- Purpose: a side member of a robot's top frame. It carries one edge of the plate from which the robot hangs.
- Datum: middle of the beam's length, rear positive.
- Ends: it meets the front and rear beams, 76 mm square steel tube, at right angles. The frame measures 1,221 mm over its outer corners.
- Below: a 76 mm square post under each end, centres 1,145 mm apart.
- On top: the plate, held by M12 screws at −100.5, 189.5 and 479.5 mm on the centre line.
- The screws' threads are in a steel bar, 620 x 30 x 12 mm, that lies under the beam's top wall, centred at 189.5 mm.
- Load: half of a 60 kg robot, about 295 N, with constant shaking.
- Wet at times; 30 a year.

The threaded bar has to lie inside, so the beam is a tube. I use the neighbours' 76 mm square section with a 6 mm wall. Taken as a simple beam with 295 N in the middle, it sags 0.03 mm.

Both ends are sawn at 45°. The mitres close the tube against water and give a flush corner for welding.

Two 12 mm holes in the top wall, at 44.5 and 334.5 mm, are for plug welds that hold the bar against the wall. They lie between the screws, clear of the threads. The three 13.5 mm screw holes are drilled only once the frame is welded, because the heat would pull them out of line with the plate. Paint comes last.

The model, in CadQuery:

```python
"""Left beam."""

import cadquery as cq

TUBE, TUBE_WALL, TUBE_R = 76, 6, 9
FRAME_REAR = 421
FRAME_FRONT = -800
FRAME_MID, FRAME_D = (FRAME_FRONT + FRAME_REAR) / 2, FRAME_REAR - FRAME_FRONT
PLATE_BOLTS = (-290, 0, 290)  # along each side beam; drilled and tapped in the welded frame, from one template for both rows
PLUG_WELDS = (-145, 145)
PLUG_WELD_D = 12
CLEARANCE = {3: 3.4, 4: 4.5, 5: 5.5, 6: 6.6, 8: 9, 10: 11, 12: 13.5}


def square_bar(length, width, r):
    return cq.Workplane("XY").box(length, width, width).edges("|X").fillet(r)


def mitred_beam(length, *rows):
    """Along x, its long side at +y. A row is (diameter, x positions) of holes in the top wall."""
    beam = square_bar(length, TUBE, TUBE_R).cut(
        square_bar(length + 2, TUBE - 2 * TUBE_WALL, TUBE_R - TUBE_WALL)
    )
    mitre = (
        cq.Workplane("XY")
        .polyline([
            (-length / 2 + TUBE, -TUBE / 2),
            (length / 2 - TUBE, -TUBE / 2),
            (length / 2 + 1, TUBE / 2 + 1),
            (-length / 2 - 1, TUBE / 2 + 1),
        ])
        .close()
        .extrude(TUBE, both=True)
    )
    beam = beam.intersect(mitre)
    for d, xs in rows:
        beam = beam.cut(
            cq.Workplane("XY").pushPoints([(x, 0) for x in xs]).circle(d / 2).extrude(TUBE)
        )
    return beam


LEFT_BEAM_BOLTS = (CLEARANCE[12], [y - FRAME_MID for y in PLATE_BOLTS])
LEFT_BEAM_PLUGS = (PLUG_WELD_D, [y - FRAME_MID for y in PLUG_WELDS])

result = mitred_beam(FRAME_D, LEFT_BEAM_BOLTS, LEFT_BEAM_PLUGS)
```
